- The door of an electrical cabinet hangs on three of these; 3,000 a year.
- It joins two ears on the door, each 2 thick and 39.2 apart over their outsides, to two knuckles between them, each 11 long and together 34 over their outer ends. All bores are 6.3.
- The axis is vertical. The pin goes in from above by hand, stays in by its own weight, and must come out again without special tools when the door is taken off.
- The door's skin lies 7 from the axis; the space above and below the ears is free.
- Load: 2.7 kN across the pin, shared by the two ears, when someone leans on the open door. In normal use it carries only the door's weight, at hand speed.
- The pin is also the door's earth bond, so its surface must conduct. Dry indoor air.

I make it a plain headed pin. The shank is 6 mm, a loose fit in 6.3 bores that may not line up perfectly. With 1.35 kN at each ear the shear is 1,350 / 28.3 = 48 MPa. Bending governs, though the ears lie close to the knuckles: from the middle of an ear, across the 1.2 of play to the middle of a knuckle, the lever is 1 + 1.2 + 5.5 = 7.7 mm, which gives 1,350 x 7.7 / 21.2 = 490 MPa. Bright-drawn free-cutting steel of this size yields above 400 MPa, so by this sum the pin's surface may yield a little. It does not fold: at 400 MPa through the whole section it bears 400 x 36 = 14.4 N m, against 10.4 N m here, and the set that stays is far smaller than the 0.3 of play in the bores. The true stress is lower, since the loose pin, as it bends, bears mostly on the knuckles' outer ends.

The shank is 48 long. It passes both ears and stands 8.8 below the lower one, where a finger or a drift can push it up. A 0.8 chamfer leads it through the bores. The head, 8 across and 2.5 high, rests on the upper ear and clears the skin by 3; its edge is rounded at 1.5.

It is turned from bright-drawn free-cutting bar, with the head domed in a second set-up. Zinc plating keeps rust off and still conducts, which paint would not.

The model, in OpenSCAD:

```openscad
// Hinge pin.

$fn = 96;

pin_d = 6;  // the thinnest pin that the knuckles' 3 mm steel curls round
pin_length = 48;
pin_head_d = 8;
pin_head = 2.5;
pin_dome = 1.5;
pin_lead = 0.8;

// Half of the pin's section, with the axis on x = 0
module pin_profile() {
    dome_steps = $fn / 4;
    polygon(concat(
        [
            [0, -pin_length],
            [pin_d / 2 - pin_lead, -pin_length],
            [pin_d / 2, -pin_length + pin_lead],
            [pin_d / 2, 0],
            [pin_head_d / 2, 0]
        ],
        [
            for (i = [0 : dome_steps])
                let (a = 90 * i / dome_steps)
                [
                    pin_head_d / 2 - pin_dome + pin_dome * cos(a),
                    pin_head - pin_dome + pin_dome * sin(a)
                ]
        ],
        [[0, pin_head]]
    ));
}

rotate_extrude() pin_profile();
```
